A patient in a walking trainer leans back against a flat metal plate. It needs a cushion.

- Plate: 220 mm wide, 400 high, corner radius 25. The cushion must reach its edges and is glued to its front.
- Six screw positions on the vertical centre line, at -140, -80, -20, 40, 100 and 160 mm from the middle. Four hold button-head M8 screws, 14 mm across and 4.4 high.
- Staff move the plate up or down by changing which positions are used, with the cushion in place.
- The patient must not feel the screw heads.
- At most 25 mm of room in front of the plate.
- The harness carries the weight; the cushion takes only the lean.
- 60 a year.

Since the harness carries the weight, a plain foam sheet does the job. It is cut to the plate's own outline, 220 × 400 mm with 25 mm corners, so no metal is left bare in front.

At 20 mm thick it uses most of the room and buries the 4.4 mm screw heads by 15.6 mm. That depth keeps them away from the spine, which lies right over the row.

All six positions get a 16 mm hole, not only the four in use. The heads pass with 1 mm to spare all round, and the plate can be moved with a long key without peeling the cushion off. Outline and holes are cut in the same pass.

The part in CadQuery (millimetres):

```python
"""Back pad, lying on its glued face: y runs up the plate from its middle, z toward the patient. BACK_Z, the plate's middle, and the screw rows are heights from the floor."""

import cadquery as cq

BACK_PLATE = (220, 400)
BACK_Z = 1180
BACK_PAD_T = 20
BACK_SCREW_Z = (1040, 1100, 1160, 1220)
SPARE_SCREW_Z = (1280, 1340)  # let the plate down by 60 or 120 for a short trunk


pad = (
    cq.Workplane("XY")
    .box(*BACK_PLATE, BACK_PAD_T, centered=(True, True, False))
    .edges("|Z")
    .fillet(25)
    .faces(">Z")
    .workplane(origin=(0, 0, 0))
    .pushPoints([(0, z - BACK_Z) for z in BACK_SCREW_Z + SPARE_SCREW_Z])
    .hole(16)
)

result = pad
```
